This is the tube of an oil cylinder that pulls on a robot's arm. Measure along it from the rear pivot.

A closing piece meets the tube at 110 mm and enters it with a spigot of 89.9 mm, 10 mm long. At the front the tube goes into a steel manifold block, 132 mm wide, whose rear face is at 440 mm. The socket ends at 465 mm and will be bored to suit your tube. Both joints are permanent and never opened.

A piston of 89.7 mm, with a seal and guide for a 90 mm bore, travels between 133 and 437 mm. Oil at up to 250 bar fills the space in front of it. The whole pull of 128 kN passes through the tube into the closing piece. Four hundred are needed each year, for use in wet, dusty halls.

The pressure sets the wall. With 110 mm outside and a 90 mm bore, the hoop stress at the bore is 25 × (55² + 45²) / (55² − 45²) = 126 MPa. S355 yields at 355 MPa and welds well, which suits joints that never open.

The rear joint carries the full pull. I bevel the tube's rear edge at 45° and 8 mm deep, so that the weld has a real throat: 128,000 / 2563 mm² = 50 MPa. The last 2 mm of wall rest on the spigot, which backs the root.

The tube is 355 mm long. That leaves the piston 13 mm before the spigot and 28 mm before the front end. The chamfer at the rear of the bore guides the spigot. The seal goes in from the front, and there a chamfer like the rear one, 0.8 mm at 45°, would be too short and steep and could cut it. So the front chamfer is 3 mm long at 20° to the axis, which opens the mouth to 92.2 mm.

It is bored from both ends and honed, because the piston's seal runs directly on it. Paint follows after welding.

The model, in build123d:

```python
"""Barrel."""

import math
from typing import NamedTuple
from build123d import *

LEAD = 0.8
BARREL_D = 110
BARREL_BORE = 90
BARREL = (110, 465)
SEAL_LEAD, SEAL_LEAD_ANGLE = 3, 20  # the front chamfer, by which the piston's seal goes in: its length, and its angle to the axis


def rounded(corners, plane=Plane.XY):
    """A closed outline through corners (u, v) or (u, v, radius)."""
    points, runs = [Vector(c[0], c[1]) for c in corners], []
    for k, corner in enumerate(corners):
        at, before, after = points[k], (points[k - 1] - points[k]).normalized(), (points[(k + 1) % len(points)] - points[k]).normalized()
        if len(corner) == 2:
            runs.append([at])
            continue
        half = math.radians(before.get_angle(after)) / 2
        reach, middle = corner[2] / math.tan(half), (before + after).normalized() * corner[2] * (1 / math.sin(half) - 1)
        runs.append([at + before * reach, at + middle, at + after * reach])
    runs, edges = [[plane.from_local_coords(p) for p in run] for run in runs], []
    for run, following in zip(runs, runs[1:] + runs[:1]):
        if len(run) == 3:
            edges.append(Edge.make_three_point_arc(*run))
        if (run[-1] - following[0]).length > 1e-5:
            edges.append(Edge.make_line(run[-1], following[0]))
    return Wire(edges)


def turned(profile, plane=Plane.XY):
    """A profile (radius, height) revolved about the plane's normal."""
    return Solid.revolve(Face(rounded(profile, Plane(plane.origin, x_dir=plane.x_dir, z_dir=-plane.y_dir))), 360, Axis(plane.origin, plane.z_dir))


class Round(NamedTuple):
    """A turned piece along z: its outside and its bore as (radius, z), both with z rising."""

    outside: list
    inside: list = ()


def shoulders(*run, way=1):
    """A profile from z, diameter, z, diameter ... z, with a lead-in on each edge; way is -1 in a bore."""
    levels, radii, points = run[::2], [d / 2 for d in run[1::2]], []
    for k, r in enumerate(radii):
        opens = lambda j: not 0 <= j < len(radii) or way * (r - radii[j]) > LEAD + 0.1
        points += [(r - way * LEAD, levels[k]), (r, levels[k] + LEAD)] if opens(k - 1) else [(r, levels[k])]
        points += [(r, levels[k + 1] - LEAD), (r - way * LEAD, levels[k + 1])] if opens(k + 1) else [(r, levels[k + 1])]
    return points


def bore(*run):
    return shoulders(*run, way=-1)


def spun(shape):
    """The turned piece; a bore that starts or ends on the axis is blind."""
    low, high, inside = shape.outside[0][1], shape.outside[-1][1], list(shape.inside)
    closing = [(0, high)] * (not inside or inside[-1][1] < high) + inside[::-1] + [(0, low)] * (not inside or inside[0][1] > low)
    return turned(shape.outside + closing)


WELD_DEPTH, WELD_BEVELS = 8, (8, 2.2)  # a V of 60 degrees between the barrel and its end, whose spigot backs the root; the weld fills it
WELD_ROOT = (BARREL_D / 2 - WELD_DEPTH, BARREL[0])
BARREL_MOUTH = [(BARREL_BORE / 2, BARREL[1] - SEAL_LEAD), (BARREL_BORE / 2 + SEAL_LEAD * math.tan(math.radians(SEAL_LEAD_ANGLE)), BARREL[1])]
BARREL_BLANK = Round([WELD_ROOT, (BARREL_D / 2, BARREL[0] + WELD_BEVELS[0]), *shoulders(BARREL[0], BARREL_D, BARREL[1])[2:]], bore(BARREL[0], BARREL_BORE, BARREL[1])[:2] + BARREL_MOUTH)
shape = BARREL_BLANK

with BuildPart() as piece:
    add(spun(shape))

result = piece.part
```
